A rail cart's girder has an inner side plate beside each wheel, through which a live current collector reaches the wheel. Measure along from the butt joint with a 19.05 mm web, and down from the deck's underside. The bottom flange, at 438.9 down, ends at 30 along; the end plate stands at 695.3. A 101.6 mm axle, centred at 230 along and 366 down, must enter from below. The brass collector, 63.5 × 38.1 mm at 36 V, passes through at 230 along and 198 down. Its insulating plate, 12 mm thick, is held by two M8 screws 58 mm to either side. A 47.6 mm pipe may cross at 596 along and 58 down. A load's foot can press on the deck above with 47 kN at 620 along. The air is dusty. Yearly need: 480.

The collector and the axle decide the outline. The web runs down to the bottom flange at the butt joint, slopes up past the flange's end and continues 246 mm deep, which leaves 69 mm over the axle. A 60 mm radius eases the inner corner.

The window is 79.5 × 54.1 mm, so 8 mm of air surrounds the live brass. Above it 171 mm of plate is left. The foot's 47 kN acts 430 mm from the window's far edge, which gives 20 kN m and 218 MPa if that strip works alone. The deck welded along its top lowers this.

The plate is laser-cut S235, 19.05 mm thick like the web it joins. That also gives the M8 screws a full thread, so no nuts are needed inside the girder. The pipe's hole of 54 mm leaves play for welding.

The part in FreeCAD (millimetres):

```python
"""Inner web. x runs from the cart's middle toward its end, with the butt joint at 1280; y runs up from the bottom of the wheel flanges, with the deck's underside at 557.95."""

import FreeCAD as App
import Part
from FreeCAD import Vector

DECK_OVER_RAIL = 560
WHEELBASE = 3020
TREAD_R = 175
FLANGE_R = 192
AXLE_Y, AXLE_Z = WHEELBASE / 2, FLANGE_R  # the cart stands on its flanges
DECK_Z = AXLE_Z - TREAD_R + DECK_OVER_RAIL
HEAVY, PLATE, LIGHT, SHIM_T = 19.05, 12.7, 6.35, 3.04  # plate thicknesses; deck, girders and beams are cut from one
UNDER = DECK_Z - HEAVY
END_Y = 1988  # outer face of the end plate
INSIDE_Y = END_Y - PLATE
LOBE_Z = 312
FLANGE_Z = 100
WEB_Z = FLANGE_Z + HEAVY
MID_Y, WHEEL_GAP_Y = 1280, 1310  # ends of the middle webs, and of the flange before the wheel
BOX_SIDE = 100
SEAT_STACK = SHIM_T + LIGHT + PLATE  # shim, pad and seat plate
SEAT_Y = AXLE_Y - BOX_SIDE - SEAT_STACK
PIPE_HOLE = 54
CONDUIT_D = 47.625
PIPE_DROP = (PIPE_HOLE - CONDUIT_D) / 2  # the frame is welded upside down, so each pipe lies on the deck's side of its holes
BRUSH_R = 168
HOLDER = (63.5, 38.1)
CREEP = 8
BRUSH_PLATE_SCREW = 58
STOP_Y = 1876
STOP_PIPE_Z = 500

outline = [(MID_Y, WEB_Z), (WHEEL_GAP_Y, WEB_Z), (SEAT_Y, LOBE_Z), (INSIDE_Y, LOBE_Z), (INSIDE_Y, UNDER), (MID_Y, UNDER)]
points = [Vector(x, y, -HEAVY / 2) for x, y in outline]
web = Part.Face(Part.makePolygon(points + points[:1])).extrude(Vector(0, 0, HEAVY))
corner = Vector(SEAT_Y, LOBE_Z, 0)
web = web.makeFillet(60, [e for e in web.Edges if e.CenterOfMass.distanceToPoint(corner) < 0.01])

# window and threads for the brush holder
width, height = HOLDER[0] + 2 * CREEP, HOLDER[1] + 2 * CREEP
brush_z = AXLE_Z + BRUSH_R
window = Part.makeBox(width, height, 2 * HEAVY, Vector(AXLE_Y - width / 2, brush_z - height / 2, -HEAVY))
window = window.makeFillet(CREEP, [e for e in window.Edges if e.BoundBox.ZLength > HEAVY])
cuts = [window]
for side in (-1, 1):
    cuts.append(Part.makeCylinder(4, 2 * HEAVY, Vector(AXLE_Y + side * BRUSH_PLATE_SCREW, brush_z, -HEAVY)))

# for a stop's conduit
cuts.append(Part.makeCylinder(PIPE_HOLE / 2, 2 * HEAVY, Vector(STOP_Y, STOP_PIPE_Z - PIPE_DROP, -HEAVY)))

result = web.cut(cuts)
Part.show(result)
```
